This hand lever drives a keg coupler's probe. Datum: hinge axis; x along the level lever, z up.

- Hinge: body knuckle 11 mm across, 18 mm wide, 6 mm hole; 260 N.
- Probe: axis at x 25, 22.9 mm round, with two flats 17 mm apart and 10.3 mm high. Move it 11 mm in a 25° swing, against 300 N.
- Body rim, 28.5 mm across, at z −6.9: stops the lever 1.5° below level.
- Catch post: 8 mm wide, within 51 mm of the hinge, up to z 2.7; it must pass through the lever.
- Latch: 12 mm wide, on a 3 mm pin at x 54, z −8.3, load 180 N. Stop its squeeze at x 89, z −3.5, and anchor its spring there.
- At most 100 N at mid-grip; nothing beyond x 135.
- Light, comfortable, stainless to match the body; 20,000 a year.

Probe and catch post both stand in the lever's path, so it becomes a fork with a closed grip behind it. Investment casting in the cast grade of 304 forms it with its studs, beads and cheeks; only the eyes and pivot hole are cut.

The 10 mm studs sit at x 26: 26 × sin 25° gives 11 mm. The grip ends at x 119.5, with its middle near 90, so the hand needs 300 × 26 / 90 = 87 N.

The arms are about 2.8 mm thick by the studs. With 100 N on the grip they see about 57 MPa. Pads inside them land on the rim.

The grip is hollow and open below, with walls mostly 2 to 3 mm thick, for lightness and sound casting. Two 2 mm cheeks carry the latch pin. They run back to a cross rib that stops the latch and holds the spring's hook.

One eye is bored 6 mm, the other tapped M4. A shallow recess on top takes a label.

The model, in CadQuery:

```python
"""Lever."""

import math

import cadquery as cq

RIM_Z = 56.4
HINGE_X = -25
HINGE_Z = 63.3
HINGE_D = 6
KNUCKLE_W = 18
BORE_D = 23
FLATS = 17
FORK_IN = 24.4
FORK_OUT = 29.4
WINDOW_X = 60.5
WINDOW_END_W = 22.8
EYE_D, STUD_X, STUD_D, BEAD_Z, REAR_BEAD_Y, SIDE_PLAY = 11.2, 26, 10, (-1.8, 1.2), 10, 0.3
LEVER_ROWS = [  # x, half width, top, crown, edge radius
    (0, 14.5, 5.3, 0.5, 1), (30, 14.9, 5.8, 0.6, 1.4), (60, 14.6, 6.8, 0.9, 3.2), (90, 13.6, 7.1, 1.1, 4), (119.5, 12.3, 7.1, 1.1, 4)]
UNDERSIDE = (-5.2, -6.4, -6.9)  # at the hinge, the window's end and the tip
LABEL_X, LABEL_W, LABEL_DEPTH = (65.5, 114), (18.4, 15), 0.4
PIVOT = (54, -8.3)
CHEEK_R = 3.3
CHEEK_T = 2
CHEEK_HOLE = 3.1
OVERTRAVEL = 1.5  # degrees past the latched position, so that the tongue always drops in
ROOF_Z, STOP_X, STOP_Z, WALL = 4.5, 89.2, -3.5, 2.5  # inside of the grip
LATCH_W = 12
HOOK_R = 2.4
SCREW_THREAD = 4
EYE_IN = KNUCKLE_W / 2 + SIDE_PLAY
CHEEK_IN = LATCH_W / 2 + SIDE_PLAY


def outline(*corners):
    """A sketch through corners (u, v) or (u, v, radius)."""
    points = [cq.Vector(*corner[:2]) for corner in corners]
    sketch = cq.Sketch().face(cq.Wire.makePolygon(points, close=True))
    for u, v, radius in (corner for corner in corners if len(corner) == 3):
        sketch = sketch.vertices(cq.selectors.NearestToPointSelector((u, v, 0))).fillet(radius).reset()
    return sketch


def lever_side():
    """What stands on the inside of one arm: eye boss, drive stud, a bead from eye to grip, stop pad and the latch's cheek."""
    face, bead = FORK_IN / 2 + 1.6, BORE_D / 2 + SIDE_PLAY
    side = cq.Workplane("XY")
    for x, tip, diameter, edge in ((0, EYE_IN, EYE_D - 0.8, 1), (STUD_X, FLATS / 2 + SIDE_PLAY, STUD_D, 0.4)):
        boss = cq.Workplane("XZ", origin=(x, -tip, 0)).circle(diameter / 2).extrude(face - tip)
        side = side.union(boss.edges(">Y").fillet(edge))
    for start, end, y in ((0, STUD_X, bead), (STUD_X + STUD_D / 2 - 1, WINDOW_X - 1.2, REAR_BEAD_Y)):
        profile = outline((-face, BEAD_Z[0]), (-y, BEAD_Z[0], 0.5), (-y, BEAD_Z[1], 0.5), (-face, BEAD_Z[1]))
        side = side.union(cq.Workplane("YZ", origin=(start, 0, 0)).placeSketch(profile).extrude(end - start))
    pad = (  # lands on the body's rim
        cq.Workplane("XY")
        .box(5, face - bead, HINGE_Z - RIM_Z - 2, centered=(True, True, False))
        .translate((-HINGE_X, -(face + bead) / 2, RIM_Z - HINGE_Z))
        .rotate((0, 0, 0), (0, 1, 0), -OVERTRAVEL)
    )
    top, nose, under = (
        (PIVOT[0] + CHEEK_R * math.cos(math.radians(angle)), PIVOT[1] + CHEEK_R * math.sin(math.radians(angle)))
        for angle in (140, 210, 280))
    cheek = (
        cq.Workplane("XZ", origin=(0, -CHEEK_IN, 0))
        .moveTo(*top)
        .threePointArc(nose, under)
        .lineTo(STOP_X, STOP_Z)
        .lineTo(WINDOW_X, ROOF_Z - 1)
        .close()
        .extrude(CHEEK_T)
    )
    return side.union(pad).union(cheek)


def fork_window():
    """The arms thicken toward the grip."""
    side = [(-EYE_D, FORK_IN / 2), (STUD_X - STUD_D, FORK_IN / 2, 100), (WINDOW_X, WINDOW_END_W / 2, 2)]
    return outline(*[(x, -y, *radius) for x, y, *radius in side], *side[::-1])


def grip_hollow():
    """The cheeks run on under the roof to a cross rib, which carries the spring's hook and stops the squeezed latch."""
    (end, end_half, *_), cheek, back = LEVER_ROWS[-1], CHEEK_IN + CHEEK_T, STOP_X + WALL
    sections = [
        outline((-y, -10), (y, -10), (y, ROOF_Z, 1.2), (-y, ROOF_Z, 1.2)).moved(cq.Location((0, 0, x)))
        for x, y in ((WINDOW_X - 3, WINDOW_END_W / 2 - 0.2), (end - 3, end_half - WALL + 0.2))]
    hollow = cq.Workplane("YZ").placeSketch(*sections).loft()
    hollow = hollow.faces(">X").edges("not <Z").fillet(0.8)
    rib = outline((0, -cheek), (back, -cheek), (back, cheek), (0, cheek), (0, CHEEK_IN), (STOP_X, CHEEK_IN, 1),
                  (STOP_X, -CHEEK_IN, 1), (0, -CHEEK_IN))
    hollow = hollow.cut(cq.Workplane("XY", origin=(0, 0, STOP_Z)).placeSketch(rib).extrude(10))
    # where cheeks and rib meet the roof
    hollow = hollow.edges(cq.selectors.BoxSelector(
        (WINDOW_X - 2, -cheek - 0.1, ROOF_Z - 0.1), (back + 0.1, cheek + 0.1, ROOF_Z + 0.1))).fillet(0.8)
    return hollow.edges(cq.selectors.NearestToPointSelector((back, 0, STOP_Z))).fillet(HOOK_R)


def lever_casting():
    end, (x0, x1), (w0, w1) = LEVER_ROWS[-1][0], LABEL_X, LABEL_W
    rows = []
    for x, width, top, crown, radius in LEVER_ROWS:
        wire = (
            cq.Workplane("YZ", origin=(x, 0, 0))
            .moveTo(-width, top - crown)
            .lineTo(-width, -10)
            .lineTo(width, -10)
            .lineTo(width, top - crown)
            .threePointArc((0, top), (-width, top - crown))
            .wire()
            .val()
        )
        row = cq.Face.makeFromWires(wire)
        corners = cq.Workplane(obj=row).vertices(">Z").vals()
        rows.append(row.fillet2D(radius, corners).outerWire())
    lever = cq.Workplane(obj=cq.Solid.makeLoft(rows))
    lever = lever.faces(">X").edges("not <Z").fillet(3.5)

    label = outline((x0, -w0 / 2, 3), (x1, -w1 / 2, 3), (x1, w1 / 2, 3), (x0, w0 / 2, 3))
    lever = lever.cut(
        cq.Workplane("XY").placeSketch(label).extrude(10).cut(lever.translate((0, 0, -LABEL_DEPTH))))

    below = outline((-1, UNDERSIDE[0]), (WINDOW_X, UNDERSIDE[1], 500), (end + 1, UNDERSIDE[2]), (end + 1, -20), (-1, -20))
    lever = lever.cut(cq.Workplane("XZ").placeSketch(below).extrude(FORK_OUT, both=True))
    lever = lever.edges().filter(
        lambda edge: edge.Center().z < UNDERSIDE[0] and (abs(edge.Center().y) > 1 or edge.Center().x > x1)
    ).fillet(0.7)

    lever = lever.cut(grip_hollow())
    eye = cq.Workplane("XZ", origin=(0, FORK_OUT / 2, 0)).circle(EYE_D / 2).extrude(FORK_OUT)
    lever = lever.union(eye.edges("%CIRCLE").fillet(0.5))
    lever = lever.cut(cq.Workplane("XY").placeSketch(fork_window()).extrude(10, both=True))
    lever = lever.edges(cq.selectors.NearestToPointSelector((WINDOW_X, 0, 10))).fillet(0.5)

    side = lever_side()
    return lever.union(side).union(side.mirror("XZ"))


result = (
    lever_casting()
    .cut(cq.Workplane("XZ").circle(HINGE_D / 2).extrude(FORK_OUT))
    .cut(cq.Workplane("XZ").circle(SCREW_THREAD / 2).extrude(-FORK_OUT))
    .cut(cq.Workplane("XZ", origin=(PIVOT[0], 0, PIVOT[1])).circle(CHEEK_HOLE / 2).extrude(FORK_IN / 2, both=True))
)
```
